The rear landing leg of a 54 kg drone bolts up through the belly. Under the thin floor above it, a reinforcing plate has to spread the bolts' load into the belly and a frame.

Coordinates in mm, x forward and y from the centreline:
- Floor underside at z 306. Spacer bushes come up from below to z 300.
- Four M6 leg bolts at x -417 ±17, y ±45. Over each, the floor has a 20 mm hole for the T-nut's flange; under each, the bush is sunk 8 across and 2.5 deep for the end of its barrel.
- The floor is 4 mm plywood and is glued to the plate. On it, at y ±66, stand two keels of 4 mm plywood, 30 high. They are glued to the floor, to the frame and to the next frame aft, whose front face is at x -480.
- The frame's rear face is at x -369.
- At z 300 the belly's inside is roughly 100 from the centreline at the frame and 65 at x -450.
- Two nut flanges, 10 across, stick out under the floor at x -417 ±20, y 0.
- A belly drain lies at x -379, y 0.
- A landing brings about 510 N upward and 75 N m fore and aft.
- One per aircraft, 30 a year.

The 75 N m is the hard case. Over the 34 mm bolt pitch, two bolts pull with 75 / 0.034 / 2 = 1.1 kN each. M6 T-nuts with 19 mm flanges press on about 240 mm² of wood, so the bearing stress is 4.6 MPa, which birch plywood stands.

The plate is 6 mm plywood and fills the space between floor and bushes. I don't stop it at the bolt pattern: it runs out to the belly on both sides and forward to the frame, so that glue along three edges carries the load away. The rear edge is at x -450, 16 mm behind the last bolts.

The laser cuts the edges square, but the belly slopes, so along the sides only the plate's lower corner touches it. Thickened epoxy must fill the wedge above, which under the floor is about 13 mm wide at the frame and 24 mm at the rear edge.

The plate can't take the 75 N m alone. It is about 185 mm wide at the front bolts, so bending toward the frame would give 75 000 / (185 × 6² / 6) = 68 MPa, and birch plywood breaks at about 50. The two keels take it, and plate and floor lead it across to them. Each keel gets 37.5 N m over the 111 mm between the frames, so its ends push with 340 N. At the rear bolts, 46 mm from the aft frame, that bends it with 15.6 N m, or 26 MPa on 4 × 30² / 6 = 600 mm³, which it stands.

The way across to the keels is the weak spot. The bolts sit 21 mm inboard of them, so each 1.1 kN bends plate and floor, 10 mm thick together, with 23 N m. At the rear bolts a strip about 33 mm wide carries that, from the rear edge to midway between the bolt rows. On 33 × 10² / 6 = 550 mm³ that is 42 MPa, and the 20 mm holes in the floor raise it further, which is too near breaking. The keels must move in to y ±57, just clear of those holes: that cuts the arm to 12 mm and the 42 MPa to 24.

Four 7.5 mm holes take the T-nuts' barrels. Two 12 mm holes clear the flanges under the floor, and a 10 mm hole keeps the drain open. All of it is one laser cut.

CAD program (CadQuery, mm):

```python
"""Engine doubler. Leads the rear leg's load into the belly and the rear frame."""

import math
import cadquery as cq

EDGE_BOND = 0.02
POD_WALL = 1.2
PLY = 4
THICK_PLY = 6
T_NUT = {3: (4.2, 3, 10, 0.8), 6: (7.5, 8, 19, 1.2)}  # barrel across and long, flange across and thick
POD = [
    (-606, 108, 416, 483, 328, 2.2, 2.8), (-520, 138, 428, 497, 309, 2.1, 2.9), (-440, 162, 445, 507, 293, 1.9, 2.9),
    (-340, 177, 447, 512, 284, 2.0, 2.8), (-220, 183, 449, 513, 283, 2.4, 2.7), (-100, 184, 452, 513, 283, 2.6, 2.6),
    (0, 184, 454, 513, 283, 2.9, 2.6), (80, 185, 447, 513, 283, 3.0, 2.6), (230, 186, 428, 529, 283, 2.6, 2.6),
    (380, 186, 411, 541, 283, 2.35, 2.5), (520, 182, 398, 536, 287, 2.2, 2.4), (640, 163, 386, 512, 299, 2.1, 2.3),
    (720, 128, 378, 477, 314, 2.0, 2.2), (780, 79, 371, 431, 332, 2.0, 2.1), (815, 32, 367, 391, 351, 2.0, 2.0),
    (830, 7, 366, 373, 359, 2.0, 2.0),
]
LEDGE = [(-606, 0), (-530, 0), (-480, 12), (-438, 53), (-400, 70), (-220, 62), (-40, 58), (0, 30), (25, 11), (90, 0), (830, 0)]  # x, how far the wing stub stands out
DRAIN_X = (593, 200, 80, -100, -379, -492)
DRAIN_D = 5
REAR_FRAME_X = -367
FLOOR_Z = 310
LEG_X = (136, -417)
LEG_BOLTS = (34, 90)
DOUBLER = (66, 116)
ROOT_CHORD = 438
WING_FOIL = (0.14, 0.04)
CAMBER_AT = 0.4
EDGE = 0.9
EAR = (5, 2)
PUMP = ((30, 68, 32), (LEG_X[1], 0, FLOOR_Z))  # size, place


def along(rows, x):
    """The sizes at x, on curves that pass through the rows and never overshoot them."""
    k = min(max(sum(row[0] <= x for row in rows) - 1, 0), len(rows) - 2)

    def slope(i, c):
        p, q = ((rows[j + 1][c] - rows[j][c]) / (rows[j + 1][0] - rows[j][0]) for j in (max(i - 1, 0), min(i, len(rows) - 2)))
        return 2 * p * q / (p + q) if p * q > 0 else 0

    h = rows[k + 1][0] - rows[k][0]
    t = (x - rows[k][0]) / h
    return [(1 + 2 * t) * (1 - t) ** 2 * rows[k][c] + t * t * (3 - 2 * t) * rows[k + 1][c] + h * t * (1 - t) * ((1 - t) * slope(k, c) - t * slope(k + 1, c)) for c in range(1, len(rows[0]))]


def spread(a, b, count):
    return [a + (b - a) * k / (count - 1) for k in range(count)]


def crossing(poles, height):
    """The first point at the height, on the smooth curve that runs from end to end of a polygon and touches the middle of each side between."""
    ends = [poles[0], *((a + b) * 0.5 for a, b in zip(poles[1:-2], poles[2:-1])), poles[-1]]
    for a, p, b in zip(ends, poles[1:], ends[1:]):
        u, v, w = (q.z - height for q in (a, p, b))
        if u * w <= 0:
            t, step = 0.5, 0.25
            for _ in range(20):
                t += math.copysign(step, u * (u * (1 - t) ** 2 + 2 * v * t * (1 - t) + w * t * t))
                step /= 2
            return a * (1 - t) ** 2 + p * (2 * t * (1 - t)) + b * (t * t)


def moved_in(poles, axis, depth):
    """The polygon with each side moved inward by depth(corner, normal)."""
    normals = [cq.Vector(axis).cross(b - a).normalized() for a, b in zip(poles, poles[1:])]
    return [p + (m * depth(k, m) + n * depth(k, n)) * (1 / (1 + m.dot(n))) for k, (p, m, n) in enumerate(zip(poles, [normals[0], *normals], [*normals, normals[-1]]))]


def shoulder(wide, low, high, full):
    """Corners round a quarter of a section; full is 2 for an ellipse and 5 for a rounded square."""
    return [(wide * y ** (2 / full), low + (high - low) * z ** (2 / full)) for y, z in ((0.98, 0.2), (0.85, 0.57), (0.57, 0.85), (0.2, 1))]


def foil(aft, chord, side, shape):
    """Height of a NACA four-digit section above (side 1) or below (side -1) its chord."""
    s, (thickness, camber) = aft / chord, shape
    half = 5 * thickness * (0.2969 * s ** 0.5 - 0.126 * s - 0.3516 * s ** 2 + 0.2843 * s ** 3 - 0.1036 * s ** 4)
    mean = camber * (1 - ((s - CAMBER_AT) / (CAMBER_AT if s < CAMBER_AT else 1 - CAMBER_AT)) ** 2)
    return chord * (half + side * mean) + EDGE * s


def pod_lines(x, side):
    """Half a fuselage section from the chine to the crown or keel; the ledge blends it into the wing root."""
    wide, chine, crown, keel, *full = along(POD, x)
    ledge, = along(LEDGE, x)
    high, blend = (crown - chine, chine - keel)[side < 0], math.tanh(ledge / 22)
    stub = math.hypot(foil(min(6 * math.log1p(math.exp(-x / 6)), ROOT_CHORD), ROOT_CHORD, side, WING_FOIL), 6) * blend
    a, b = 0.04 * high * (1 - blend) + stub - blend, 0.08 * high * (1 - blend) + stub + 3 * blend
    corners = [(wide + ledge, 0.08), (wide + ledge - 0.03 * a, a), (wide - 0.03 * b, b), *shoulder(wide * (1 - 0.13 * blend * (side > 0)), b, high, full[side < 0])]
    return [cq.Vector(x, y, chine + side * h) for y, h in corners]


def arch(lines, x, side, inset=0):
    """A section from rim to rim, inset from the skin."""
    here, aft, fore = ([*p, *(cq.Vector(v.x, -v.y, v.z) for v in p[::-1])] for p in (lines(x + dx, side) for dx in (0, -0.5, 0.5)))
    poles = moved_in(here, (side, 0, 0), lambda k, n: inset * math.hypot(1, (fore[k] - aft[k]).dot(n)))
    poles[0].z = poles[-1].z = here[0].z
    return poles


def floor_edge(rear, front, top):
    """Points along one edge of a level plate that is bonded into the belly."""
    return [(x, crossing(arch(pod_lines, x, -1, POD_WALL + EDGE_BOND), top - PLY).y) for x in spread(rear, front, 24)]


def corners(long, wide):
    return [(x * long / 2, y * wide / 2) for x in (1, -1) for y in (1, -1)]


def ears(unit):
    size, (x, y, _) = unit
    return [(x + way * (size[0] / 2 + EAR[0]), y) for way in (1, -1)]


def leg_holes(x):
    return [(x + dx, y) for dx, y in corners(*LEG_BOLTS)]


edge = floor_edge(LEG_X[1] - DOUBLER[0] / 2, REAR_FRAME_X - PLY / 2 - 0.1, FLOOR_Z - THICK_PLY - 0.05)
far_edge = [(x, -y) for x, y in reversed(edge)]

doubler = (
    cq.Workplane("XY")
    .workplane(offset=-THICK_PLY / 2)
    .moveTo(*edge[0])
    .spline(edge[1:], includeCurrent=True)
    .lineTo(*far_edge[0])
    .spline(far_edge[1:], includeCurrent=True)
    .close()
    .extrude(THICK_PLY)
    .faces(">Z")
    .workplane(origin=(0, 0, 0))
    .pushPoints(leg_holes(LEG_X[1]))
    .hole(T_NUT[6][0])
    .pushPoints([(DRAIN_X[4], 0)])
    .hole(2 * DRAIN_D)
    .pushPoints(ears(PUMP))
    .hole(12)
)

result = doubler
```
